The leaf carries current from a terminal to a carbon and presses the carbon on a motor's commutator. There are two in each motor, so 200,000 a year.

Datum: the motor's axis, x toward the terminal. The terminal's paddle, 3 × 3 mm, faces +y at y = 0.15 and spans x = 7.1 to 10.1. A 1 mm rivet with 1.8 mm heads joins it at x = 8.6. The commutator is 4 mm across. The carbon is 1.8 × 2 mm, 1.1 mm high, with a tinned peg of 0.97 mm on its back, to be soldered to the leaf; it should bear 70° round from x.

Along the axis there is 3.8 mm of room, less 0.25 mm of rotor float. Press with 0.15 to 0.2 N: less sparks, more wears. Current is 0.3 A in use and up to 1.5 A stalled.

Phosphor bronze both springs and conducts. The leaf is 0.1 mm strip, 2 mm wide, blanked along the grain and bent twice.

Its root widens to 3 mm to match the paddle and has a 1.05 mm rivet hole. From there it rises at 60° and a knee turns it back by 40°. The arm then passes over the commutator at 20°, which puts the carbon at 70°. The carbon hangs inside the knee, 5.1 mm along the arm, its peg soldered into a 1 mm hole.

The force comes from the knee, which was to be bent to 50° when free. The carbon would then stand 0.88 mm inside the commutator's face. Its push lifts the root off the paddle as far as the rivet's head, so 0.8 mm of the root bends with the 6.6 mm of strip beyond it. 3 × 18.3 × 0.88/7.4³ gives 0.12 N, or about 0.13 N with the root's extra width. That misses the 0.15 N. Before the leaf is made, the free knee must go to 54°: the carbon then stands 1.22 mm inside, and 3 × 18.3 × 1.22/7.4³ gives 0.17 N, or 0.18 N with the extra width. The root of the bend then sees about 340 MPa, which hard bronze strip takes. At a stall the strip carries up to 7.5 A/mm².

CAD program (CadQuery, mm):

```python
"""Brush leaf, drawn as fitted, with its knee at 40 degrees. The root lies on z = 0 toward -x, and rises from x = 0. The carbon hangs on the inside of the knee.

The origin is the brief's x = 6.9, y = 0.15. Here x points from the terminal toward the motor's axis, z is the brief's y, and y runs along the motor's axis.
"""

import cadquery as cq
from math import cos, radians, sin

LEAF_T, LEAF_W, LEAF_ROOT, LEAF_BEND_R = 0.1, 2, 3.2, 0.5
LEAF_RISE, LEAF_SHANK, LEAF_BACK = 60, 0.6, 40  # the leaf rises from its tag, and its knee bends it back toward the commutator
CARBON_L = 1.8
CARBON_PEG = 1
RIVET_HOLE = 1.05
PADDLE = 3
TAG_PITCH = 18.2
TAG_W = 2
TAG_T = 0.3
RIVET_X = (TAG_PITCH + TAG_W - PADDLE) / 2
LEAF_BEND_X = (TAG_PITCH + TAG_W) / 2 - LEAF_ROOT
LEAF_ANGLE = LEAF_RISE - LEAF_BACK
LEAF_KNEE = ((2 * LEAF_BEND_R + LEAF_T) * sin(radians(LEAF_RISE)) + LEAF_SHANK * cos(radians(LEAF_RISE)) - LEAF_BEND_R * sin(radians(LEAF_ANGLE)),
             LEAF_BEND_R + LEAF_T - (2 * LEAF_BEND_R + LEAF_T) * cos(radians(LEAF_RISE)) + LEAF_SHANK * sin(radians(LEAF_RISE)) + LEAF_BEND_R * cos(radians(LEAF_ANGLE)))
LEAF_REACH = (LEAF_BEND_X - LEAF_KNEE[0]) * cos(radians(LEAF_ANGLE)) - (TAG_T / 2 + LEAF_KNEE[1]) * sin(radians(LEAF_ANGLE))
LEAF_L = LEAF_REACH + CARBON_L / 2 + 0.3
LEAF_PAD = [(-0.2, LEAF_W / 2), (-0.2 - (PADDLE - LEAF_W) / 2, PADDLE / 2), (-LEAF_ROOT, PADDLE / 2)]
CARBON_PLACE = cq.Location((LEAF_KNEE[0], 0, LEAF_KNEE[1]), (0, 1, 0), -LEAF_ANGLE) * cq.Location((LEAF_REACH, 0, 0))


def rise(r, heading):
    """Point on the bend at the root, where the leaf runs at the given heading."""
    a = radians(heading)
    return (r * sin(a), LEAF_BEND_R + LEAF_T - r * cos(a))


def knee(r, heading):
    """Point on the knee, where the leaf runs at the given heading."""
    a, end = radians(heading), radians(LEAF_ANGLE)
    return (LEAF_KNEE[0] + LEAF_BEND_R * sin(end) - r * sin(a),
            LEAF_KNEE[1] - LEAF_BEND_R * cos(end) + r * cos(a))


inner_r, outer_r = LEAF_BEND_R, LEAF_BEND_R + LEAF_T
rise_mid = LEAF_RISE / 2
knee_mid = (LEAF_RISE + LEAF_ANGLE) / 2

leaf = (
    cq.Workplane("XZ")
    .moveTo(-LEAF_ROOT, 0)
    .lineTo(0, 0)
    .threePointArc(rise(outer_r, rise_mid), rise(outer_r, LEAF_RISE))
    .lineTo(*knee(inner_r, LEAF_RISE))
    .threePointArc(knee(inner_r, knee_mid), knee(inner_r, LEAF_ANGLE))
    .polarLine(LEAF_L, LEAF_ANGLE)
    .polarLine(LEAF_T, LEAF_ANGLE + 90)
    .lineTo(*knee(outer_r, LEAF_ANGLE))
    .threePointArc(knee(outer_r, knee_mid), knee(outer_r, LEAF_RISE))
    .lineTo(*rise(inner_r, LEAF_RISE))
    .threePointArc(rise(inner_r, rise_mid), (0, LEAF_T))
    .lineTo(-LEAF_ROOT, LEAF_T)
    .close()
    .extrude(LEAF_W / 2, both=True)
)
pad = (
    cq.Workplane("XY")
    .polyline(LEAF_PAD + [(x, -y) for x, y in LEAF_PAD[::-1]])
    .close()
    .extrude(LEAF_T)
)
rivet_hole = (
    cq.Workplane("XY")
    .center(LEAF_BEND_X - RIVET_X, 0)
    .circle(RIVET_HOLE / 2)
    .extrude(0.5, both=True)
)
peg_hole = (
    cq.Workplane(cq.Plane(CARBON_PLACE))
    .circle(CARBON_PEG / 2)
    .extrude(0.5, both=True)
)

result = leaf.union(pad).cut(rivet_hole).cut(peg_hole)
```
